This is the part that a finger touches to start a desktop computer, 60,000 a year. It slides in a fixed guide with an opening of 19.5 x 14 mm; measured from the guide's rear face, the case's gently crowned front surface is 4.7 mm ahead at the opening's centre (it curves from side to side at a radius of 632 mm, and its crest lies 53.5 mm to the right, seen from the front), and the 4 x 4 mm plunger of a push switch, centred on the opening, waits 1.2 mm behind. The switch needs 2 N, travels 1.5 mm, stops the stroke and pushes the cap back, the cap must not fall out forwards, and behind the guide there is room for 9.5 mm above and 10.5 mm below the centre.

The switch already supplies the return force and the end stop, so the cap needs no spring of its own. It is a hollow ABS key, 19 x 13.5 mm, with 0.25 mm of play all round in its guide. It stands 1 mm proud of the crowned front and follows its curve. Fully pressed, it sits 0.5 mm below the surface.

A flange 1.2 mm thick, 21.4 x 15.9 mm, stays behind the guide and keeps the cap in. Its back lies level with the plunger.

The walls are 1.2 mm and the face 1.5 mm, so a cross-shaped stem with ribs 7 mm long and 0.9 thick at the face carries the push from the face to the plunger. A solid stem would be thick enough to sink the visible face. Ribs as thick as the walls could still mark it: they would be 80% as thick as the face, where about 60% is the usual limit for ABS. At 0.9 mm the ribs keep to that limit, and their draft leaves 0.8 mm at the plunger. The sides are drafted by half a degree, and the front edge is rounded to 0.5 mm. Inside, the corners at the stem stay sharp.

The part in CadQuery (millimetres):

```python
"""Power cap, drawn where it sits in the case: x to the right, y to the rear, z up.

The guide's rear face is at y = -29, and its opening is centred on x = -53.5, z = 388.5.
"""

from math import sqrt
import cadquery as cq

TOP_Z = 418
FACE_X = 71
FACE_Y = -32
CROWN = 4
CROWN_R = (FACE_X**2 + CROWN**2) / (2 * CROWN)
POWER = (-53.5, 388.5)
POWER_SIZE = (19, 13.5)
CAP_Y = -29
CAP_FLANGE = 1.2


def at_y(y, place):
    """A workplane in x and z, centred on place; the normal points to the front."""
    return cq.Workplane("XZ", origin=(place[0], y, place[1]))


def face_y(x):
    return FACE_Y - CROWN + CROWN_R - sqrt(CROWN_R**2 - x**2)


def oblong(w, h, r):
    return cq.Sketch().rect(w, h).vertices().fillet(r)


def crowned(inset):
    """All that lies behind the bezel's crowned face, moved in by inset."""
    return (
        cq.Workplane("XY")
        .moveTo(-FACE_X, face_y(-FACE_X) + inset)
        .threePointArc((0, face_y(0) + inset), (FACE_X, face_y(FACE_X) + inset))
        .lineTo(FACE_X, 0)
        .lineTo(-FACE_X, 0)
        .close()
        .extrude(TOP_Z)
    )


def cap(place, size, proud):
    """A hollow key; its flange keeps it behind its guide."""
    (w, h), back = size, CAP_Y + CAP_FLANGE
    flange = at_y(back, place).placeSketch(oblong(w + 2.4, h + 2.4, 1)).extrude(CAP_FLANGE)
    cavity = (
        at_y(back, place)
        .placeSketch(oblong(w - 2.4, h - 2.4, 0.3))
        .extrude(10, taper=0.5)
        .intersect(crowned(1.5 - proud))
    )
    return (
        at_y(CAP_Y, place)
        .placeSketch(oblong(w, h, 0.9))
        .extrude(9, taper=0.5)
        .intersect(crowned(-proud))
        .faces("<Y")
        .edges()
        .fillet(0.5)
        .union(flange)
        .cut(cavity)
    )


root = face_y(POWER[0]) - 0.2
key = cap(POWER, POWER_SIZE, 1)
for size in ((7, 0.9), (0.9, 7)):  # cross stem, its ribs 60% as thick as the face
    key = key.union(
        at_y(root, POWER)
        .placeSketch(oblong(*size, 0.2))
        .extrude(root - CAP_Y - CAP_FLANGE, taper=0.5)
    )

result = key
```
